A flat strain wave reducer in a robot's wrist comes without an input bearing or cover. This part seats a bearing and a shaft seal, and closes the unit. Datum: the case's outer face, outward positive.

- The case is Ø80 with a Ø30 mouth, 5 mm deep, and eight M3 screws on Ø71.
- The Ø8 input shaft runs in a 698 bearing, 8 × 19 × 6 mm, lying from −5 to +1. Shims, 13 × 19 mm, behind its outer ring set the end play; allow 0.5 mm for them.
- Outside the bearing comes a shaft seal, 8 × 14 × 4 mm.
- A belt pulley begins at +7.
- The belt loads the 698 bearing with about 142 N. Reversing thrust is 54 N.
- The shaft's inner end runs in a 688 bearing, 8 × 16 × 5 mm, in the wrist's wall, lying from −26 to −21. It takes the inward thrust, and the two bearings together hold the shaft against the belt's tilt.
- Grease must not escape at the mouth either.
- Quantity: 300 a year.

Only 7 mm lie between the case and the pulley, so the bearing sits mostly inside the mouth. A Ø30 spigot, 5 mm long, centres the cap there, and the Ø19 bearing bore is cut in the same piece. One turning therefore centres this end of the shaft on the case.

The bore is 6.5 mm deep: 6 for the bearing and 0.5 for shims. The shims rest on a shoulder, and its outer part is backed by the boss, which takes the 54 N of thrust when it points outward. Inward, the 688 bearing takes it. The seal sits beyond a 1 mm web, in a Ø22 boss that ends at 6.5 mm, just short of the pulley.

An O-ring groove, 2.5 mm wide and 1.5 deep, seals the spigot and leaves 4 mm of wall over the bearing. The flange is 3 mm thick and shares the case's eight screws.

Loads are small, so 6061-T6 is enough. It is turned, then drilled.

The model, in build123d:

```python
"""J5 input cap."""

import math
from dataclasses import dataclass
from build123d import *

LEAD = 0.5  # lead-in chamfer
FIT = 0.03  # a spigot's clearance in its bore
FLOAT = 0.5  # axial room behind the bearing, for its shims
CLEAR = {3: 3.4, 4: 4.5, 5: 5.5, 6: 6.6, 8: 9, 10: 11, 12: 13.5}
SQUEEZED = 1.5
J5_SEAL = (8, 14, 4)
J5_INPUT_BEARING, J5_PILOT_BEARING = (8, 19, 6), (8, 16, 5)  # 698 and 688
J5_UNIT_D = 80
J5_UNIT_FLANGE = 6
J5_UNIT_PCD = 71
J5_UNIT_MOUTH = 30
J5_HUB_Y = (44, 53)
RECESS_Y = 52
J5_OUT_Y = 37
INPUT_CAP_T = 3
INPUT_CAP_BOSS = 22
INPUT_CAP_GROOVE = 2.5
AXES = {"X": ((1, 0, 0), (0, 1, 0), (0, 0, 1)), "Y": ((0, 1, 0), (1, 0, 0), (0, 0, 1)), "Z": ((0, 0, 1), (1, 0, 0), (0, 1, 0))}
CUT = Mode.SUBTRACT
POINT = 0.3  # a twist drill's point, in diameters


def on(way, level, at=(0, 0)):
    """The plane that faces `way` ("+Y") at that level; `at` is (y, z), (x, z) or (x, y)."""
    normal, u, v = map(Vector, AXES[way[1]])
    return Plane(normal * level + u * at[0] + v * at[1], x_dir=u, z_dir=normal if way[0] == "+" else -normal)


def mouths(way, level, points):
    return [on(way, level, at) for at in points]


def polar(d, angles, at=(0, 0)):
    return [(at[0] + d / 2 * math.cos(math.radians(a)), at[1] + d / 2 * math.sin(math.radians(a))) for a in angles]


def ring(d, count, at=(0, 0), start=None):
    """Points evenly spaced on a circle, half a step off its first axis."""
    start = 180 / count if start is None else start
    return polar(d, [start + 360 * k / count for k in range(count)], at)


def outline(*points):
    """A flat face through corners (u, v), or (u, v, radius) where they are rounded."""
    with BuildSketch() as sketch:
        Polygon(*[p[:2] for p in points], align=None)
        for p in points:
            if len(p) == 3 and p[2]:
                fillet(sketch.vertices().sort_by_distance((p[0], p[1], 0))[0], p[2])
    return sketch.face()


def turned(axis, profile, at=(0, 0), mode=Mode.ADD):
    """Revolves a closed profile of (radius, level) or (radius, level, corner radius) about an axis."""
    add(on("+" + axis, 0, at).location * Solid.revolve(Plane.XZ.location * outline(*profile), 360, Axis.Z), mode=mode)


def steps(start, *lands, inside=False, lead=LEAD):
    """A turned contour of (radius, level) from lands (diameter, end), with its free corners chamfered."""
    side, points = -1 if inside else 1, []
    radii = [None, *(d / 2 for d, _ in lands), None]
    for k, (d, end) in enumerate(lands):
        for level, other, way in ((start, radii[k], 1), (end, radii[k + 2], -1)):
            edge = LEAD if other is None else min(lead, side * (d / 2 - other))
            points += [(d / 2 - side * edge, level), (d / 2, level + way * edge)][::way] if edge > 0 else [(d / 2, level)]
        start = end
    return [p for k, p in enumerate(points) if k == 0 or math.dist(p, points[k - 1]) > 1e-6]


@dataclass(frozen=True)
class Turning:
    """A turned piece's outer and inner contour."""

    axis: str
    outside: list
    inside: list

    @property
    def ends(self):
        return self.outside[0][1], self.outside[-1][1]


def lathe(piece):
    turned(piece.axis, piece.outside + piece.inside[::-1])


@dataclass(frozen=True)
class Holes:
    """Like holes: plain, reamed or tapped (`pitch`), through or blind, under a spot face (`seat`: diameter, height) or a countersink."""

    mouths: list
    d: float
    depth: float
    pitch: float = 0
    blind: bool = False
    seat: tuple = ()
    sink: float = 0
    reamed: bool = False

    @property
    def drill(self):
        return round(self.d - self.pitch, 2)

    @property
    def drilled(self):
        return self.depth + 2.5 * self.pitch


def clearance(where, size, depth, seat=()):
    return Holes(where, CLEAR[size], depth, seat=seat)


def drill(*patterns):
    for holes in patterns:
        r, core = holes.d / 2, holes.drill / 2
        top = [(0, holes.seat[1]), (holes.seat[0] / 2, holes.seat[1]), (holes.seat[0] / 2, 0)] if holes.seat else [(0, 0)]
        mouth = [(holes.sink / 2, 0), (r, r - holes.sink / 2)] if holes.sink else [(r, 0)]
        tip = [(core, -holes.depth), (core, -holes.drilled)] * bool(holes.pitch) + [(0, -holes.drilled - POINT * holes.drill)]
        profile = top + mouth + [(r, -holes.depth)] + (tip if holes.blind else [(0, -holes.depth)])
        with BuildPart() as cutter:
            turned("Z", list(dict.fromkeys(profile)))
        add([m.location * cutter.part for m in holes.mouths], mode=CUT)


J5_CASE_POINTS = ring(J5_UNIT_PCD, 8)
INPUT_CAP_Y, J5_PILOT_Y = RECESS_Y + J5_UNIT_FLANGE, J5_OUT_Y - J5_PILOT_BEARING[2]
J5_JOURNALS = [(J5_PILOT_Y, J5_OUT_Y), (J5_HUB_Y[1], J5_HUB_Y[1] + J5_INPUT_BEARING[2])]
INPUT_CAP_REAR, INPUT_CAP_WEB = J5_HUB_Y[1] - INPUT_CAP_Y, J5_JOURNALS[1][1] + FLOAT - INPUT_CAP_Y
INPUT_CAP_END, INPUT_CAP_RING = INPUT_CAP_WEB + 1 + J5_SEAL[2], J5_UNIT_MOUTH - 2 * SQUEEZED
INPUT_CAP_GROOVE_Z = [(INPUT_CAP_REAR + s * INPUT_CAP_GROOVE) / 2 for s in (-1, 1)]
INPUT_CAP = Turning(
    "Z",
    steps(INPUT_CAP_REAR, (J5_UNIT_MOUTH - FIT, 0), (J5_UNIT_D, INPUT_CAP_T), (INPUT_CAP_BOSS, INPUT_CAP_END)),
    steps(INPUT_CAP_REAR, (J5_INPUT_BEARING[1], INPUT_CAP_WEB), (J5_SEAL[1] - 3, INPUT_CAP_WEB + 1), (J5_SEAL[1], INPUT_CAP_END), inside=True, lead=0),
)
INPUT_CAP_HOLES = clearance(mouths("+Z", INPUT_CAP_T, J5_CASE_POINTS), 3, INPUT_CAP_T)

with BuildPart() as cap:
    lathe(INPUT_CAP)
    turned("Z", [(r, z) for r, way in ((INPUT_CAP_RING / 2, 1), (J5_UNIT_MOUTH / 2, -1)) for z in INPUT_CAP_GROOVE_Z[::way]], mode=CUT)
    drill(INPUT_CAP_HOLES)

result = cap.part
```
